Each of the two front arms of a press brake supports sheet of up to 75 kg on a bar, and this part links the saddle under that bar to the steel slider that lifts it by handwheel. Taking the slider's front face and lower edge as datum, the slider is 124 mm wide and 120 mm high, the saddle's flat underside is 56 mm wide and lies 313 mm up, from 45 mm behind the face to 238 mm before it, and the load may stand at the bar's tip, 475 mm before it. At the bottom of the travel the slider rests on a foot that reaches 2 mm in front of its face; operators lean and reach past the arm all day, and the yearly need is 300.

A single upright plate carries this load in its stiff direction. It is laser-cut from 12 mm S235, which welds well.

The worst moment is at the slider: 75 x 9.81 x 475 = 350,000 N mm. The plate meets the slider over 116 mm, so the stress there is 350,000 / (12 x 116² / 6) = 13 N/mm². Its lower edge starts 4 mm above the slider's, which keeps it off the foot at the bottom of the travel.

The top edge supports the saddle over 210 mm. From the slider forward, the plate's depth falls from 309 to 101 mm, as the moment also falls, and the corners of the lower edge are rounded with 30 to 60 mm.

Five round-ended slots take out about 1.3 kg, which the operator then needn't wind up. The cut edges are broken by 0.5 mm, because hands touch them.

The model, in build123d:

```python
"""Arm web. The slider's front face lies at y = -150 and its lower edge at z = 620; the bar's tip points to -y, and the plate's middle is x = 0."""

from build123d import *

X = Vector(1, 0, 0)
Y = Vector(0, 1, 0)
CUT = Mode.SUBTRACT


def about(middle, width):
    return middle - width / 2, middle + width / 2


def rounds(starts, way, d, length, mode=Mode.ADD):
    """Round bosses, or holes, that run from each start along way."""
    with Locations(*[Plane(Vector(start), z_dir=way).location for start in starts]):
        Cylinder(d / 2, length, align=(Align.CENTER, Align.CENTER, Align.MIN), mode=mode)


def outline(plane, corners):
    """A sketch through corners (u, v), or (u, v, radius) where they are rounded."""
    with BuildSketch() as sketch:
        Polygon(*[corner[:2] for corner in corners], align=None)
        for u, v, radius in [corner for corner in corners if len(corner) == 3]:
            fillet(sketch.vertices().sort_by_distance((u, v, 0))[0], radius)
    return plane * sketch.sketch


def prism(axis, span, corners, mode=Mode.ADD):
    """An outline extruded over span: corners are (y, z) along X, (x, z) along Y, (x, y) along Z."""
    plane = Plane.YZ if axis is X else Plane.XZ if axis is Y else Plane.XY
    extrude(outline(plane, corners).moved(Pos(axis * min(span))), amount=abs(span[1] - span[0]), dir=axis, mode=mode)


def slot(axis, span, a, b, width, mode=CUT):
    """A round-ended slot from centre a to centre b."""
    along = (Vector(b) - Vector(a)).normalized() * (width / 2)
    ends = [Vector(p) + Vector(-along.Y, along.X) * s for p, s in ((a, 1), (b, 1), (b, -1), (a, -1))]
    prism(axis, span, [(p.X, p.Y) for p in ends], mode)
    lift = lambda u, v: (min(span), u, v) if axis is X else (u, min(span), v) if axis is Y else (u, v, min(span))
    rounds([lift(*a), lift(*b)], axis, width, abs(span[1] - span[0]), mode)


EDGE_BREAK = 0.5  # of the cut edges of plates and sheets that a hand or a cable meets


def plate_edges(plate, axis):
    """The edges of both faces of a plate, or both ends of a tube, that lie across the axis."""
    levels = plate.edges().group_by(axis)
    return levels[0] + levels[-1]


DIE = 60
DIE_SEAT = 930
SLIDER_Z = (620, 740)
SLIDER_FRONT = -150
ARM_SADDLE_T = 12
WEB_T = 12
WEB_FRONT = -360
ARM_BAR_Z = (945, DIE_SEAT + DIE)

top, span = ARM_BAR_Z[0] - ARM_SADDLE_T, about(0, WEB_T)
with BuildPart() as web:
    prism(X, span, [(SLIDER_FRONT, SLIDER_Z[0] + 4), (SLIDER_FRONT, top), (WEB_FRONT, top), (WEB_FRONT, 820, 60), (-295, 665, 40), (-250, 628, 30)])
    for a, b, width in (((-315, 882), (-315, 848), 50), ((-212, 872), (-212, 832), 50), ((-285, 780), (-275, 760), 36), ((-195, 757), (-195, 735), 44), ((-235, 685), (-195, 665), 32)):
        slot(X, span, a, b, width)
    chamfer(plate_edges(web, Axis.X), EDGE_BREAK)

result = web.part
```
